The two drive wheels of a 79 g cat toy car need a tread that grips wood and tile. Make 400,000 a year. Distances are along the axle from the car's middle plane.

- Rolling radius 18.5 mm, set by the axle's height.
- The hub is a dome: 33.4 mm across at its rim, at 24.6, rising to about 31.7 where it meets a cap 13.8 across, with a radius of 0.6 in the corner between them. The cap's face, at 33.5, stays visible and flush.
- The rim's wall is 1.3 thick and has four notches, 3 wide and 1.2 deep, at 45 degrees to the rib that runs across the hub.
- The car's flank is at 20.4, with a ring 10 across standing out to 22.6.
- Transmit 6.5 mN m without creeping round the hub.
- Carry 12 N when a cat stands on the car.
- Go on by hand, without glue, and stay on when the wheel is pulled off by its tyre.

Silicone grips smooth floors, and it stretches enough to be pulled over a rigid hub. I press it as a domed cover rather than a band, because a band on a dome would slide outward.

The cover is 1.8 mm thick, which brings the hub's 16.7 mm rim to the 18.5 mm rolling radius. Its outer edge meets the cap. Behind the rim a lip 1.3 mm thick turns inward to a radius of 13.5 mm. That is 1.9 mm inside the rim's wall, so a pull on the tyre draws the hub along.

Four lugs on the lip fill the rim's notches. At their 16 mm radius, 6.5 mN m is only 0.4 N over all four, so grip on the hub doesn't depend on friction. The lip's back is at 23.3, 2.9 mm from the flank. Twenty shallow swept flutes, 0.2 mm deep, mark the dome.

The model, in build123d:

```python
"""Tyre."""

import math
from build123d import *

CORNER_R = 0.6
WHEEL_R, TRACK_OUT, TREAD_Y, TYRE_EDGE_R, CAP_D, DOME_FULLNESS = 18.5, 33.5, 24.3, 1, 13.8, 1.8
DOME_H = (TRACK_OUT - TREAD_Y) / (1 - (CAP_D / 2 / WHEEL_R) ** DOME_FULLNESS) ** (1 / DOME_FULLNESS)
FLUTES, FLUTE_R, FLUTE_DEPTH = 20, 9, 0.2
FLUTE_PATH = [(17.8, 0), (14.6, 9), (9.6, 19)]  # radius, angle
TYRE_T, TYRE_LIP_R, TYRE_LIP_T, TYRE_KEYS = 1.8, 13.5, 1.3, 4
HUB_T = 1.3
BASE = (Align.CENTER, Align.CENTER, Align.MIN)


def dome_height(r, inset=0.0):
    return TREAD_Y + (DOME_H - inset) * max(1 - (r / (WHEEL_R - inset)) ** DOME_FULLNESS, 0) ** (1 / DOME_FULLNESS)


def dome(inset, foot):
    """The half section under the wheel's dome, inset from its outside and cut off below foot."""
    rim = WHEEL_R - inset
    points = [(rim * share, dome_height(rim * share, inset)) for share in (1, 0.95, 0.82, 0.62, 0.38, 0.2)]
    with BuildSketch() as section:
        with BuildLine():
            Spline(*points, tangents=[(-0.05, 1), (-1, 0.16)])
            Polyline(points[-1], (0, points[-1][1]), (0, TREAD_Y), points[0])
        make_face()
        with Locations((0, foot)):
            Rectangle(30, 30, align=Align.MIN, mode=Mode.INTERSECT)
    return section.sketch


def flute():
    """The cutter of one flute: a round that sweeps over the dome and runs out at both ends."""
    path = []
    for (r, angle), depth in zip(FLUTE_PATH, (-0.03, FLUTE_DEPTH, -0.03)):
        normal = Vector(dome_height(r - 0.01) - dome_height(r + 0.01), 0, 0.02).normalized()
        path.append((Vector(r, 0, dome_height(r)) + normal * (FLUTE_R - depth)).rotate(Axis.Z, angle))
    arc = Edge.make_three_point_arc(*path)
    with BuildPart() as cutter:
        with BuildSketch(Plane(arc @ 0, arc @ 0 - arc.arc_center, arc % 0)):
            Circle(FLUTE_R)
        revolve(axis=Axis(arc.arc_center, (arc @ 0 - arc.arc_center).cross(arc % 0)), revolution_arc=math.degrees(arc.length / arc.radius))
    return cutter.part


def tyre_keys():
    """Lugs of the tyre's lip that lie in notches of the hub's rim."""
    with BuildPart() as keys:
        with Locations((0, 0, TREAD_Y - TYRE_EDGE_R + TYRE_LIP_T)):
            with PolarLocations(WHEEL_R - TYRE_T - HUB_T / 2, TYRE_KEYS, 45):
                Box(HUB_T + 1.2, 3, 1.2, align=BASE)
    return keys.part


inner = TREAD_Y - TYRE_EDGE_R
with BuildPart() as tyre:
    with BuildSketch(Plane.XZ) as section:
        add(dome(0, TREAD_Y))
        with BuildLine():
            Polyline((WHEEL_R, TREAD_Y), (TYRE_LIP_R, TREAD_Y), (TYRE_LIP_R, inner), (WHEEL_R - TYRE_EDGE_R, inner))
            RadiusArc((WHEEL_R - TYRE_EDGE_R, inner), (WHEEL_R, TREAD_Y), -TYRE_EDGE_R)
        make_face()
        add(dome(TYRE_T, inner + TYRE_LIP_T), mode=Mode.SUBTRACT)
        with Locations((0, inner)):
            Rectangle(TYRE_LIP_R, TYRE_LIP_T + 1, align=Align.MIN, mode=Mode.SUBTRACT)
            Rectangle(CAP_D / 2, 20, align=Align.MIN, mode=Mode.SUBTRACT)
        fillet(section.vertices().group_by(Axis.X)[0].sort_by(Axis.Y)[0], CORNER_R)  # follows the root of the hub's cap
    revolve(axis=Axis.Z)
    add(tyre_keys())
    with PolarLocations(0, FLUTES, 3):
        add(flute(), mode=Mode.SUBTRACT)

result = tyre.part
```
